A magnet head has two horizontal aluminium plates, with valves and wiring between them. Two equal covers, front and back, enclose it and meet at the ends. Design one.

Datum: the head's middle, at the upper plate's top; depths count downwards.

- The lower plate's front edge runs through (±543, 0), (±543, 130), (±488, 198), (±204, 198) and (±95, 298). The upper plate has the same edge, but only out to x = ±394. Both plates' corners are rounded to a radius of 3 mm.
- Depths: upper plate 0 to 15, lower plate 217 to 232.
- M5 threads in the edges: at x = 0 and ±300, depths 7.5 and 224.5; and in each end, 30 mm from the middle, depth 224.5.
- Separate sloping shoulders close the upper corners, from x = 398 at the top to x = 484 at depth 87, and from there level out to the ends.
- Drawn-in magnets reach depth 314 and should be shielded from the side. Stacks may reach up to depth 333.
- 24 a year.

The cover is one strip of 1.5 mm DC01, laser-cut and folded eight times to follow the plates' edge. The plates back it at two heights, so thin sheet is stiff enough, and it keeps weight off the lift.

It is 326 mm high. Its rim then hangs 12 mm below the drawn-in magnets and still clears the highest stack by 7 mm.

Each end stops 0.5 mm short of the middle, so the two covers meet with a 1 mm gap. The screw holes accept an end that the folds have left up to 1 mm too long, which is more than its half of the gap. File such an end back to the middle, or the covers push each other off. The layout repeats after half a turn, so one design serves front and back.

The upper corners are cut away along the slope, slightly inside the shoulders' line, so the shoulders cover the cut edge.

The eight screw holes are 7 mm for M5. Eight folds add up their errors over about 1.5 m of strip, and the larger holes absorb them.

The part in CadQuery (millimetres):

```python
"""Head cover, front one. The origin is on the head's axis, 68 above the upper plate's top; z points up, and the front is toward -y."""

import cadquery as cq

CLEAR = {4: 4.5, 5: 5.5, 6: 6.6, 8: 9, 10: 11, 12: 13.5, 16: 17.5, 20: 22.5}
SHEET_R = 3  # inside radius of the folds


def grid(us, vs):
    return [(u, v) for u in us for v in vs]


ROTARY_Z = (45, 65)
SLEW_W = 35
SLEW_SEAT = 3
SLEW_Z = ROTARY_Z[0] + SLEW_SEAT - SLEW_W
GEAR_T = 25
COLLAR_T = 8.5
GEAR_Z = SLEW_Z - COLLAR_T - GEAR_T
HUB_T = 47.5
HEAD_TOP, HEAD_PLATE_T, GUIDE_PLATE_Z, HEAD_RIM = GEAR_Z - HUB_T, 15, -300, -394
HEAD_PLAN = [(95, 298), (204, 198), (488, 198), (543, 130)]  # a quarter, inside the cover
HEAD_SHEET = 1.5
SHOULDER = [(398, HEAD_TOP), (484, -155)]
COVER_SCREWS = [0, -300, 300]
COVER_END_SCREW, COVER_LEVELS = 30, (GUIDE_PLATE_Z + HEAD_PLATE_T / 2, HEAD_TOP - HEAD_PLATE_T / 2)


def upright_edges(body, points):
    """The upright edges of the body that stand on the points."""
    return body.edges("|Z").filter(
        lambda e: any(abs(e.Center().x - p.x) < 0.01 and abs(e.Center().y - p.y) < 0.01 for p in points)
    )


def folded(level, height, points, t, r=SHEET_R):
    """A folded sheet, standing on the level: one face follows the points, and the metal lies to their right."""
    points = [cq.Vector(x, y, 0) for x, y in points]
    ways = [(b - a).normalized() for a, b in zip(points, points[1:])]
    rights = [cq.Vector(w.y, -w.x, 0) for w in ways]
    shifts = [rights[0], *((a + b) * (1 / (1 + a.dot(b))) for a, b in zip(rights, rights[1:])), rights[-1]]
    others = [p + s * t for p, s in zip(points, shifts)]
    inner, outer = [], []
    for a, b, mine, other in zip(ways, ways[1:], points[1:], others[1:]):
        left = a.cross(b).z > 0
        inner.append(mine if left else other)
        outer.append(other if left else mine)
    sheet = cq.Workplane("XY", origin=(0, 0, level)).polyline(points + others[::-1]).close().extrude(height)
    sheet = upright_edges(sheet, outer).fillet(r + t)
    return upright_edges(sheet, inner).fillet(r)


HEAD_FRONT = [(-x, -y) for x, y in HEAD_PLAN[::-1]] + [(x, -y) for x, y in HEAD_PLAN]

end, (x0, z0), (x1, z1) = HEAD_PLAN[-1][0], *SHOULDER
cover = folded(HEAD_RIM, HEAD_TOP - HEAD_RIM, [(-end, -0.5), *HEAD_FRONT, (end, -0.5)], HEAD_SHEET)

shoulder = (
    cq.Workplane("XZ")
    .polyline([(x0 - 3, z0), (x1 - 2, z1 - 1), (end + 5, z1 - 1), (end + 5, z0)])
    .close()
    .extrude(HEAD_PLAN[0][1] + 5)
)
cover = cover.cut(shoulder).cut(shoulder.mirror("YZ"))

# The screws of the front cover
screw_d = CLEAR[5] + 1.5
front_screws = (
    cq.Workplane("XZ")
    .pushPoints(grid(COVER_SCREWS, COVER_LEVELS))
    .circle(screw_d / 2)
    .extrude(HEAD_PLAN[0][1] + 5)
)
end_screws = (
    cq.Workplane("YZ")
    .pushPoints([(-COVER_END_SCREW, COVER_LEVELS[0])])
    .circle(screw_d / 2)
    .extrude(end + 5, both=True)
)

result = cover.cut(front_screws).cut(end_screws)
```
